The last gear of a cat toy's drive turns the wheel. Depths run from the toy's centre, outward along the axle.

- Driven at 3:1 by a 9-tooth pinion: module 0.4, 25 degrees, shift +0.2, tip radius 2.27 mm, axis 7.22 mm away, teeth from 11.85 to 14.95 mm deep. A larger gear on the same axis passes above, ending at 11.85.
- Housing: floor at 15.1 mm, then a 7.32 mm bearing bore to 17.4.
- Wheel: a hexagon socket, 6.1 mm across flats, from 17.7 to 21.9 mm.
- A steel spindle, 2 x 12 mm, knurled over 5 mm, is fixed in the gear with its foot at 19 mm. Its other end runs in a plate.
- Torque: 4.4 mN m in running, 10 at most from the motor, about 180 for an instant against a wall. Speed 480 rpm, both ways.

300,000 are needed each year.

Hitting a wall sets the size here. With 27 teeth the pitch radius is 5.4 mm, so 180 mN m puts 33 N on a tooth. The teeth are 2.4 mm wide, which brings that to 14 N per mm and still leaves 0.6 mm to the gear that passes above. At its root a tooth is 0.76 mm thick, 0.58 mm below the load, so it bends at 6 x 33 x 0.58 / (2.4 x 0.76²) = 83 MPa. Acetal yields at about 65 in a slow pull. It stands more in a short blow, but this sum doesn't show that the teeth last. Before the mould is made, gears cut from acetal must be run into a wall as often as the toy will be in its life. If teeth bend or crack, they must be made wider, and the gear above moved to make room.

Teeth, journal and drive are one acetal moulding, so no joint between them can slip. The journal is 7.2 mm across, with 0.12 mm of play in its bore. A slightly wider collar carries the end thrust on the housing's floor.

Beyond the journal a 6 mm hexagon enters the wheel's socket by 3.8 mm. It has no draft, so its flats bear evenly along the socket, and its tip is chamfered to find the socket.

The spindle is pressed into a 1.97 mm blind hole, and steadies the gear at its far end. The web round the hole is sunk by 0.8 mm. That shortens the mould's slender core pin and gives the gate a place off the running faces.

The model, in build123d:

```python
"""Output gear. Z = 0 is the toy's centre, and the brief's depths run toward -Z."""

import math
from build123d import *

LEAD = 0.3  # lead-in chamfers
RUN = 0.3  # gap between the journal's end and the wheel
WALL = 1.2
WELL_FLOOR = 18.9
THRUST = WELL_FLOOR - WALL - RUN
GEAR_FLOOR = -15.1
MODULE = 0.4
WHEEL_Z = 27
PRESSURE_ANGLE, SHIFT, BACKLASH = 25, 0.2, 0.08
WHEEL_TIP_R = 5.72
ROOT_RISE = 0.18  # the round root meets the flank this far above its bottom, or at the base circle
GEAR_HUB_H = 0.1
OUTPUT_W = 2.4  # the last stage stops the rotor when the ball runs into a wall
OUTPUT_SUNK = 0.8  # its web is sunk round the spindle, which keeps the core pin short
WEB_R = 3.6
END_FLOAT = 0.15
SPINDLE_D = 2
SPINDLE_FOOT = -19
JOURNAL_D, HEX_AF, HEX_END = 7.2, 6, -21.5
KNURL_BORE = 0.03


def polar(r, angle, about=(0, 0)):
    return about[0] + r * math.cos(math.radians(angle)), about[1] + r * math.sin(math.radians(angle))


def level(z):
    return Plane.XY.offset(z)


SECOND_FOOT = GEAR_FLOOR + END_FLOAT


def bore(at, d, mouth, floor, lead=LEAD, draft=0):
    """A hole along Z, with a lead-in at its mouth; d holds at half its depth."""
    way, lean = math.copysign(1, floor - mouth), abs(floor - mouth) / 2 * math.tan(math.radians(draft))
    with BuildPart() as p:
        with BuildSketch(Plane.XZ):
            Polygon((0, mouth), (d / 2 + lean + lead, mouth), (d / 2 + lean, mouth + way * lead), (d / 2 - lean, floor), (0, floor), align=None)
        revolve(axis=Axis.Z)
    return Pos(*at) * p.part


def peg(at, d, root, tip, lead=LEAD):
    """A pin along Z, with a chamfered tip."""
    way = math.copysign(1, tip - root)
    with BuildPart() as p:
        with BuildSketch(Plane.XZ):
            Polygon((0, root), (d / 2, root), (d / 2, tip - way * lead), (d / 2 - lead, tip), (0, tip), align=None)
        revolve(axis=Axis.Z)
    return Pos(*at) * p.part


def gear_outline(teeth, shift, tip_r, backlash=0.0):
    """Involute teeth with full round roots, the first on +X."""
    pitch_r, pressure = MODULE * teeth / 2, math.radians(PRESSURE_ANGLE)
    base_r, root_r = pitch_r * math.cos(pressure), pitch_r + MODULE * (shift - 1.25)
    involute = lambda a: math.tan(a) - a
    thick = MODULE * (math.pi / 2 + 2 * shift * math.tan(pressure)) - backlash
    half = lambda r: math.degrees(thick / 2 / pitch_r + involute(pressure) - involute(math.acos(min(1, base_r / r))))
    foot_r = max(base_r, root_r + ROOT_RISE)
    radii = [foot_r + (tip_r - foot_r) * k / 2 for k in range(3)]
    with BuildSketch() as s:
        with BuildLine():
            for a in (360 * k / teeth for k in range(teeth)):
                for side in (-1, 1):
                    ThreePointArc(*[polar(r, a + side * half(r)) for r in radii])
                Line(polar(tip_r, a - half(tip_r)), polar(tip_r, a + half(tip_r)))
                ThreePointArc(polar(foot_r, a + half(foot_r)), polar(root_r, a + 180 / teeth), polar(foot_r, a + 360 / teeth - half(foot_r)))
        make_face()
    return s.sketch


def wheel_outline():
    return gear_outline(WHEEL_Z, -SHIFT, WHEEL_TIP_R, BACKLASH)


def hexagon(af, root, tip):
    """The drive hexagon or its socket; neither has draft, so that the flats bear all along."""
    with BuildPart() as p:
        with BuildSketch(level(root)):
            RegularPolygon(af / 2, 6, major_radius=False)
        extrude(amount=tip - root)
    return p.part


top = SECOND_FOOT + GEAR_HUB_H + OUTPUT_W
with BuildPart() as p:
    extrude(Pos(0, 0, SECOND_FOOT + GEAR_HUB_H) * wheel_outline(), OUTPUT_W, dir=(0, 0, 1))
    add(peg((0, 0), JOURNAL_D + 1.8, top, SECOND_FOOT, GEAR_HUB_H / 2))
    add(peg((0, 0), JOURNAL_D, top, -THRUST, 0.1))
    with BuildPart():
        add(hexagon(HEX_AF, -THRUST, HEX_END))
        add(peg((0, 0), JOURNAL_D, -THRUST, HEX_END, 0.7), mode=Mode.INTERSECT)
    with BuildSketch(level(top)):
        Circle(WEB_R)
    extrude(amount=-OUTPUT_SUNK, taper=15, mode=Mode.SUBTRACT)
    add(bore((0, 0), SPINDLE_D - KNURL_BORE, top - OUTPUT_SUNK, SPINDLE_FOOT), mode=Mode.SUBTRACT)

result = p.part
```
